Elbow end of a robot forearm, turning between two beams 176 apart. Datum: the elbow axis (along y), midway between the beams; x to the wrist; millimetres.

At y -80: gearbox output, 150 across, twelve M8 threads on 124. At y 85: outer face of a 120 × 150 × 16 bearing. At x 300: a 170 tube with a 124 spigot 5 long, eight M8 on 150. At x -285: a motor frame 156 wide, z -245 to 210; M8 at y ±64, z 190 and -225, and y ±66, z ±52; 10 dowels at (-66, 135), (66, -170). On the x axis: a 30 × 55 × 13 shaft bearing at the rear face, and a 50 guard tube. On top, x -190, z 207: a 130 × 80 box, M5 at ±55, ±30, with cables through a 44 hole. On the far side, y 81: a reference switch's flat steel cam, 4 thick, three M4 at radius 108 about the elbow axis, 75, 130 and 185 degrees from x towards z.

Elbow torque peaks at 700 N m; a stop at x 345 takes 14 kN. 300 yearly.

Shafts and cables run through the inside and nearly every side has a seat, so this is a hollow box. I cast it in A356 in sand with a core, with 8 mm walls, and mill the seats afterwards.

The body is 162 mm wide, and the pads at the elbow bring it to 170, which leaves 3 mm to each beam. The gearbox output sits in a 5 mm deep recess against a 14 mm wall. Its screws go in from inside, through the far side's opening, which is 142 mm at its narrowest and clears their heads.

The rear wall is 20 mm thick: it holds the 13 mm shaft bearing, the guard tube's seat and the frame's threads. The nose is a 170 mm round with a 6 mm deep pilot, so the tube's face, not its spigot's end, takes the load. The far bearing seat has 0.08 mm of play for bonding, which keeps the thin ring round.

The model, in FreeCAD:

```python
"""Forearm housing."""

import math
import FreeCAD as App
import Part
from FreeCAD import Vector


def polar(r, angle, x=0, y=0):
    return x + r * math.cos(math.radians(angle)), y + r * math.sin(math.radians(angle))


def bolt_circle(d, count, start=None):
    return [polar(d / 2, (180 / count if start is None else start) + 360 * k / count) for k in range(count)]


def pairs(*points):
    return [(side * x, y) for x, y in points for side in (1, -1)]


def both_sides(*points):
    return [(x, side * y) for x, y in points for side in (1, -1)]


def rectangle(x0, x1, y0, y1, r=0):
    return [(x0, y0, r), (x1, y0, r), (x1, y1, r), (x0, y1, r)]


STOCK = 3
DRAFT = 1.5
EDGE_BREAK = 0.4
GRIP, BOND = 0.01, 0.08  # of a ball bearing's ring in its seat; play of a wide thin ring, which is bonded in and so stays round
CLEARANCE = {3: 3.4, 4: 4.5, 5: 5.5, 6: 6.6, 8: 9, 10: 11, 12: 13.5, 16: 17.5, 20: 22}
GEAR_45_OUT, GEAR_45_OUT_Z = 150, 36
GEAR_45_OUT_HOLES = bolt_circle(124, 12)
A3_CAM_HOLES = [polar(108, angle) for angle in (75, 130, 185)]
ARM_CABLE_D = 44
A3_SEAT = 116
A3_BEARING = (120, 150, 16)
A4_BEARING = (30, 55, 13)
HOUSING = [(-288, -236, 0), (-170, -222, 150), (130, -124, 200), (278, -90, 66), (278, 94, 66), (130, 128, 200), (-105, 203, 120), (-288, 203, 0)]
HOUSING_HALF, HOUSING_PAD, HOUSING_WALL, HOUSING_REAR, NOSE_X, NOSE_D, NOSE_PILOT = 81, 85, 8, -285, 300, 170, 124
NOSE_HOLES = bolt_circle(150, 8)
HOUSING_DRAINS = [(-170, 140), (-170, -160), *both_sides((185, 50))]  # they also take the fixture's studs
HOUSING_STUDS = pairs((36, 26), (36, -26))
HOUSING_SINK = (18, 6)
SHAFT_GUARD_SEAT = 50.2
FRAME = rectangle(-78, 78, -245, 210, 18)  # y, z
FRAME_HOLES, FRAME_DOWELS = pairs((64, 190), (64, -225), (66, -52), (66, 52)), [(-66, 135), (66, -170)]
BOX_X = -190
BOX_Z = 207
BOX_HOLES = both_sides((55, 30), (-55, 30))
X, Y, Z = Vector(1, 0, 0), Vector(0, 1, 0), Vector(0, 0, 1)


def on(axis, level, points):
    """Points of an outline, set at a level along x, y or z."""
    return [Vector(*{"x": (level, a, b), "y": (a, level, b), "z": (a, b, level)}[axis]) for a, b in points]


def outline(corners, axis, level, grow=0):
    """A wire through corners (a, b, radius), grown outward or shrunk."""
    points, arcs = [Vector(a, b, 0) for a, b, _ in corners], []
    for k, (point, (*_, r)) in enumerate(zip(points, corners)):
        come = (point - points[k - 1]).normalize()
        go = (points[(k + 1) % len(points)] - point).normalize()
        turn = math.atan2(come.cross(go).z, come.dot(go))
        point = point + (come + go).cross(Z) * (grow / (1 + come.dot(go)))
        if r:
            r += grow * math.copysign(1, turn)
        run = r * math.tan(abs(turn) / 2)
        middle = point + (go - come).normalize() * (r * (1 / math.cos(turn / 2) - 1))
        ends = [(p.x, p.y) for p in (point - come * run, middle, point + go * run)]
        arcs.append((*on(axis, level, ends), r))
    edges = []
    for (start, middle, end, r), following in zip(arcs, arcs[1:] + arcs[:1]):
        if r:
            edges.append(Part.Arc(start, middle, end).toShape())
        edges.append(Part.LineSegment(end, following[0]).toShape())
    return Part.Wire(edges)


def parted(corners, half, draft=DRAFT, edge=0, grow=0):
    """An outline extruded along y with draft both ways from a parting at 0; edge rounds its far ends."""
    shrink = half * math.tan(math.radians(draft))
    halves = []
    for end in (half, -half):
        body = Part.makeLoft([outline(corners, "y", 0, grow), outline(corners, "y", end, grow - shrink)], True, True)
        if edge:
            body = body.makeFillet(edge, [e for e in body.Edges if abs(e.CenterOfMass.y - end) < 0.01])
        halves.append(body)
    return halves[0].fuse(halves[1])


def holes(points, way, d, depth):
    return [Part.makeCylinder(d / 2, depth, p, way) for p in points]


def sinks(points, way, d, depth):
    """Counterbores that end in the drill's point."""
    return holes(points, way, d, depth) + [Part.makeCone(d / 2, 0, 0.3 * d, p + way * depth, way) for p in points]


def seat(point, way, d, depth, lead=0.8):
    """A bore for a spigot or a bearing, with its lead-in."""
    return holes([point], way, d, depth) + [Part.makeCone(d / 2 + lead, d / 2, lead, point, way)]


def boss(tip, way, d, length, draft=DRAFT):
    """A round boss, d across at its tip, widening along way."""
    return Part.makeCone(d / 2, d / 2 + length * math.tan(math.radians(draft)), length, tip, way)


def break_edges(part, way, level):
    """Chamfer the outlines of the flat faces that look along way, at that level."""
    faces = [f for f in part.Faces if isinstance(f.Surface, Part.Plane)
             and abs(f.Surface.Axis.dot(way)) > 0.9999 and abs(f.CenterOfMass.dot(way) - level) < 0.01]
    return part.makeChamfer(EDGE_BREAK, [e for f in faces for e in f.OuterWire.Edges])


def bar(x0, x1, y0, y1, z0, z1):
    return Part.makeBox(x1 - x0, y1 - y0, z1 - z0, Vector(x0, y0, z0))


CENTRE = [(0, 0)]
A3_OUTPUT_Y = A3_SEAT - GEAR_45_OUT_Z
HOUSING_PAD_IN = 66
HOUSING_WINDOWS = [rectangle(-42, 42, 62, 165, 15), rectangle(-42, 42, -195, -62, 15)]  # y, z


def forearm_housing_casting():
    long = [(x - 60 * (not r), z, r) for x, z, r in HOUSING]
    housing = parted(long, HOUSING_HALF, DRAFT, 44).common(bar(HOUSING_REAR + 5, 400, -99, 99, -300, 300))
    housing = housing.fuse(parted(rectangle(HOUSING_REAR - STOCK - 2, HOUSING_REAR + 20, FRAME[0][1] - 2, FRAME[2][1] + 2, 4), FRAME[1][0]))
    housing = housing.fuse(parted(rectangle(BOX_X - 68, BOX_X + 68, 180, BOX_Z + STOCK + 1, 8), 42, 2, 5))
    housing = housing.fuse(Part.makeCylinder((NOSE_D - 14) / 2, 60, Vector(220, 0, 0), X))
    nose = parted(rectangle(NOSE_X - 26, NOSE_X + STOCK + 2, -99, 99), 99)
    housing = housing.fuse(nose.common(Part.makeCylinder(NOSE_D / 2, 50, Vector(260, 0, 0), X)))
    for side in (1, -1):
        housing = housing.fuse(boss(Vector(0, side * (HOUSING_PAD + STOCK * (side > 0)), 0), Y * -side, 184, 40, 3))
    housing = housing.removeSplitter()
    # The room for the shafts, with pads for the reducer, the bearing and the junction box
    room = parted(long, HOUSING_HALF - HOUSING_WALL, DRAFT, 36, -HOUSING_WALL).common(bar(HOUSING_REAR + 20, 240, -99, 99, -300, 300))
    for side, y in ((-1, HOUSING_PAD_IN - STOCK), (1, 58)):
        room = room.cut(Part.makeCone(80, 92, 30, Vector(0, side * y, 0), Y * side))
    room = room.cut(bar(BOX_X - 66, BOX_X + 66, -40, 40, 190, 220))
    housing = housing.cut(room)
    for tools in (
        holes([Vector(200, 0, 0)], X, NOSE_PILOT - 10, 110),
        holes(on("y", 0, CENTRE), Y, 142, 90),
        holes(on("y", 0, CENTRE), -Y, 84, 90),
        [Part.Face(outline(window, "x", HOUSING_REAR - 9)).extrude(X * 30) for window in HOUSING_WINDOWS],
    ):
        housing = housing.cut(tools)
    return housing.removeSplitter()


housing = forearm_housing_casting()
for block in (
    bar(HOUSING_REAR - 9, HOUSING_REAR, -99, 99, -300, 300),
    bar(NOSE_X, NOSE_X + 9, -99, 99, -99, 99),
    bar(-120, 120, HOUSING_PAD, 99, -99, 99),
    bar(BOX_X - 70, BOX_X + 70, -45, 45, BOX_Z, 220),
):
    housing = housing.cut(block)
housing = housing.removeSplitter()
for out, level in ((-X, -HOUSING_REAR), (X, NOSE_X), (Y, HOUSING_PAD)):
    housing = break_edges(housing, out, level)

for tools in (
    seat(Vector(0, -HOUSING_PAD, 0), Y, GEAR_45_OUT, HOUSING_PAD - A3_OUTPUT_Y),
    holes(on("y", -HOUSING_PAD_IN, CENTRE), Y, 139, STOCK),
    holes(on("y", -HOUSING_PAD_IN, GEAR_45_OUT_HOLES), -Y, CLEARANCE[8], 16),
    seat(Vector(0, HOUSING_PAD, 0), -Y, A3_BEARING[1] + BOND, A3_BEARING[2]),
    holes(on("y", HOUSING_HALF, A3_CAM_HOLES), -Y, 4, HOUSING_WALL),
    seat(Vector(NOSE_X, 0, 0), -X, NOSE_PILOT, 6),
    holes(on("x", NOSE_X, NOSE_HOLES), -X, 8, 17),
    seat(Vector(HOUSING_REAR, 0, 0), X, A4_BEARING[1] - GRIP, A4_BEARING[2]),
    holes([Vector(HOUSING_REAR, 0, 0)], X, SHAFT_GUARD_SEAT, 21),
    holes(on("y", -HOUSING_HALF, HOUSING_DRAINS), Y, 7, 2 * HOUSING_HALF),
    holes(on("x", HOUSING_REAR, HOUSING_STUDS), X, 7, 21),
    sinks(on("x", HOUSING_REAR, HOUSING_STUDS), X, *HOUSING_SINK),
    holes(on("x", HOUSING_REAR, FRAME_HOLES), X, 8, 22),
    holes(on("x", HOUSING_REAR, FRAME_DOWELS), X, 10, 12),
    holes([Vector(BOX_X, 0, BOX_Z)], -Z, ARM_CABLE_D, 18),
    holes(on("z", BOX_Z, [(BOX_X + x, y) for x, y in BOX_HOLES]), -Z, 5, 11),
):
    housing = housing.cut(tools)

result = housing.removeSplitter()
Part.show(result)
```
